- Tells two inductive switches when a vehicle's load deck is fully down and fully up. The deck rises 50 mm; the switches stay still.
- Datum: the deck's underside when it is down.
- The switch axes are horizontal, one above the other, 72 mm and 22 mm below the datum. Slots in their bracket let each be set up to 3 mm higher or lower.
- Both are 12 mm across with a 4 mm range on steel, and their faces lie in one vertical plane. Aim for a 2 mm gap.
- The deck can shift sideways by 0.75 mm.
- The flag has to hang from the deck on the open side of the switches. The deck there is aluminium, at least 25 mm thick, and can be tapped.
- Each switch should change state at its end of the stroke.
- Only its own weight and vibration act on it. 200 a year.

The switches' range is quoted on steel, so the flag is S235: a 3 mm strip, laser-cut, bent once and zinc-plated.

The leg hangs 72 mm down, so its lower edge lies on the lower switch's axis when the deck is down. After 50 mm of lift the same edge is on the upper switch's axis. One edge therefore marks both ends, and the distance between the two signals depends only on the switches and their gap to the leg.

With the 2 mm gap, a deck that shifts 0.75 mm leaves at most 2.75 mm, inside the 4 mm range. But that range is for steel across the whole face, and at the ends of the stroke the edge covers only half of it, so a switch need not trip with the edge right on its axis. Each is therefore set in its slot with the deck at its end of the stroke: the lower one to switch on with the deck pushed away from it (2.75 mm), the upper one to switch off with the deck pushed towards it (1.25 mm). Whether 3 mm of setting is enough for both is still to be tried on the first vehicle. The leg is 40 mm wide against a 12 mm switch, so shift along its width does not matter.

Two M5 screws, 20 mm apart through the short flange, keep it from swivelling.

CAD program (CadQuery, mm):

```python
"""Limit flag. Hangs from the deck, 2 from the proximity switches; its edge is on the lower one when down, on the upper one when up."""

import cadquery as cq

deck_z = 380
deck_t = 30
stroke = 50
limit_zs = (278, 278 + stroke)
bracket_t = 3.04
CLEARANCE = {3: 3.4, 4: 4.5, 5: 5.5, 6: 6.6, 8: 9, 10: 11, 12: 13.5}

drop = deck_z - deck_t - limit_zs[0]
flag = (
    cq.Workplane("XZ")
    .polyline(
        [
            (23, -drop),
            (23, 0),
            (-12, 0),
            (-12, -bracket_t),
            (23 - bracket_t, -bracket_t),
            (23 - bracket_t, -drop),
        ]
    )
    .close()
    .extrude(20, both=True)
)
flag = (
    flag.edges(cq.selectors.NearestToPointSelector((23, 0, 0)))
    .fillet(2 * bracket_t)
    .edges(cq.selectors.NearestToPointSelector((23 - bracket_t, 0, -bracket_t)))
    .fillet(bracket_t)
)
flag = (
    flag.copyWorkplane(cq.Workplane("XY"))
    .pushPoints([(0, 10), (0, -10)])
    .hole(CLEARANCE[5], 2 * bracket_t)
)

result = flag
```
